This part backs a console's folding screen and carries its load to the hinges. Datum: hinge axis, mid-width; y up the lid, z to the user; mm.

- Lid frame: 436 wide, y = -8 to 312, back at z = -7; from y = 25.5 to 308.5 its sides end at z = -6.6, to clear bends. Bosses for 2.9 screws end at z = -4.5: x = ±45 and ±125, y = 17.
- Handle: feet from y = 312, x = ±170 to ±218; like bosses at x = ±182 and ±204, y = 323.
- Hinge arms: M3 at x = ±203, y = 39, seat z = -4.5. Ribs end at x = ±218.6, with 3 mm pin holes at y = 31 and 47, z = -1.
- Hinge covers 48 wide at x = ±165.5: stay above y = 11.
- M4 studs for a cable clip (-90, 12) and earth (-45, 2).
- Room: z from -10.4, x to ±225; beside the frame, slides start at z = 7.0. Screw heads, 2.4 high, may not project.
- Load: 100 N at y = 344, pushing the lid back.
- Mass at most 1 kg, for the hinges' sake. 20,000 a year.

The mass limit and the pins settle the material. Each side takes 50 N at 344 mm through two pins 16 apart: 50 x 305 / 16 = 0.95 kN a pin. On a 3 mm hole in 2 mm sheet that is 160 MPa of bearing, under the 195 or so at which aluminium 5052-H32 yields. The shell weighs about 0.8 kg. In 1.2 mm steel it would be 1.4.

It is blanked, folded and painted. The sides fold forward by 15.5, to z = 6.5, which stiffens the lid, gives the pins their holes and stays 0.5 clear of the slides.

Ten dimples, 2.5 high, meet the bosses and hinge arms and sink the screw heads below the skin. Two ears run up to y = 348 behind the handle's feet, so a push on the handle bears on metal and not only on screws.

The pin holes are drilled after folding, because they must line up with the arms.

CAD program (FreeCAD, mm):

```python
"""Back shell. z = 0 is its outer skin, which lies 9 behind the hinge axis; x and y start at the axis, mid-width."""

import math
import FreeCAD as App
import Part
from FreeCAD import Vector

WIDTH = 436
ROLLOVER = 0.2
DIMPLE_D, DIMPLE_H, M3_CLEAR = 9, 2.5, 3.4  # dimples keep the screw heads inside 1U
COVER_X = 165.5
ARM_X = 203
ARM_SCREW = 39
RIB_Y = (31, 47)
RIB_PIN_Z = -1
PIN_D = 3
BACK_Z = -7
LID_FOOT = -8
LID_TOP = 312
ALU = 2
SKIN_Z = BACK_Z - ALU
NOTCH_W, NOTCH_TOP = 50, 11.5
FLANGE_Y, FLANGE_H = (26, 308), 15.5
LID_SCREWS = [(x, 17) for x in (-125, -45, 45, 125)]
LID_CLIP, LID_EARTH = (-90, 12), (-45, 2)  # studs in the back shell
SHOULDER = 335
EAR_X = 170
HANDLE_SCREWS = [(s * x, 323) for s in (-1, 1) for x in (182, 204)]
SHELL_X = WIDTH / 2 - 1.1
ARM_HOLES = [(s * ARM_X, ARM_SCREW) for s in (-1, 1)]
SHELL_DIMPLES = LID_SCREWS + HANDLE_SCREWS + ARM_HOLES


def mirrored(half):
    return half + [(-x, y) for x, y in reversed(half)]


def flange(t):
    """The right-hand flange with its bend; the inside radius is t."""
    width = FLANGE_Y[1] - FLANGE_Y[0]
    leg = Part.makeBox(t, width, FLANGE_H - 2 * t, Vector(SHELL_X + t, FLANGE_Y[0], 2 * t))
    corners = [e for e in leg.Edges if e.BoundBox.XLength > t / 2 and e.BoundBox.ZMin > FLANGE_H - 0.01]
    leg = leg.makeFillet(2, corners)
    rim = [e for e in leg.Edges if e.BoundBox.XMin > SHELL_X + 2 * t - 0.01 and e.BoundBox.ZMax > 2 * t + 0.01]
    leg = leg.makeChamfer(ROLLOVER, rim)

    c = math.cos(math.radians(45))
    start = Vector(-ROLLOVER, 0, 0)  # no edge is broken where the bend leaves the flat
    outer = Vector(0, 0, 0)
    outer_top = Vector(2 * t, 0, 2 * t)
    inner_top = Vector(t, 0, 2 * t)
    inner = Vector(0, 0, t)
    end = Vector(-ROLLOVER, 0, t)
    profile = Part.Wire([
        Part.LineSegment(start, outer).toShape(),
        Part.Arc(outer, Vector(2 * t * c, 0, 2 * t * (1 - c)), outer_top).toShape(),
        Part.LineSegment(outer_top, inner_top).toShape(),
        Part.Arc(inner_top, Vector(t * c, 0, 2 * t - t * c), inner).toShape(),
        Part.LineSegment(inner, end).toShape(),
        Part.LineSegment(end, start).toShape(),
    ])
    bend = Part.Face(profile).extrude(Vector(0, width, 0))
    bend.translate(Vector(SHELL_X, FLANGE_Y[0], 0))
    return leg.fuse(bend)


def dimpled(sheet, t, spots):
    """A flat sheet with a pierced dimple at each spot."""
    def cones(z):
        return [Part.makeCone(DIMPLE_D / 2 + DIMPLE_H, DIMPLE_D / 2, DIMPLE_H, Vector(x, y, z)) for x, y in spots]

    holes = [Part.makeCylinder(M3_CLEAR / 2, 5, Vector(x, y, 0)) for x, y in spots]
    return sheet.multiFuse(cones(t)).cut(cones(0)).cut(holes)


notch = [(COVER_X - NOTCH_W / 2, LID_FOOT + 1), (COVER_X - NOTCH_W / 2, NOTCH_TOP), (COVER_X + NOTCH_W / 2, NOTCH_TOP), (COVER_X + NOTCH_W / 2, LID_FOOT + 1)]
ear = [(SHELL_X, SHOULDER - 0.5), (EAR_X, SHOULDER + 13), (EAR_X, LID_TOP)]
outline = [Vector(x, y, 0) for x, y in mirrored([*notch, (SHELL_X, LID_FOOT + 1), *ear])]
back = Part.Face(Part.makePolygon(outline + outline[:1])).extrude(Vector(0, 0, ALU))
back = back.makeFillet(1.5, [e for e in back.Edges if e.BoundBox.ZLength > ALU / 2])
back = back.makeChamfer(ROLLOVER, [e for e in back.Edges if e.BoundBox.ZMax < 0.01])
studs = [Part.makeCylinder(4 / 2, ALU, Vector(x, y, 0)) for x, y in (LID_CLIP, LID_EARTH)]  # clinch studs
side = flange(ALU)
pins = [
    Part.makeCylinder(PIN_D / 2, 2 * WIDTH, Vector(-WIDTH, y, RIB_PIN_Z - SKIN_Z), Vector(1, 0, 0))
    for y in RIB_Y
]
shell = (
    dimpled(back.cut(studs), ALU, SHELL_DIMPLES)
    .fuse(side)
    .fuse(side.mirror(Vector(0, 0, 0), Vector(1, 0, 0)))
    .cut(pins)
    .removeSplitter()
)

result = shell
Part.show(result)
```
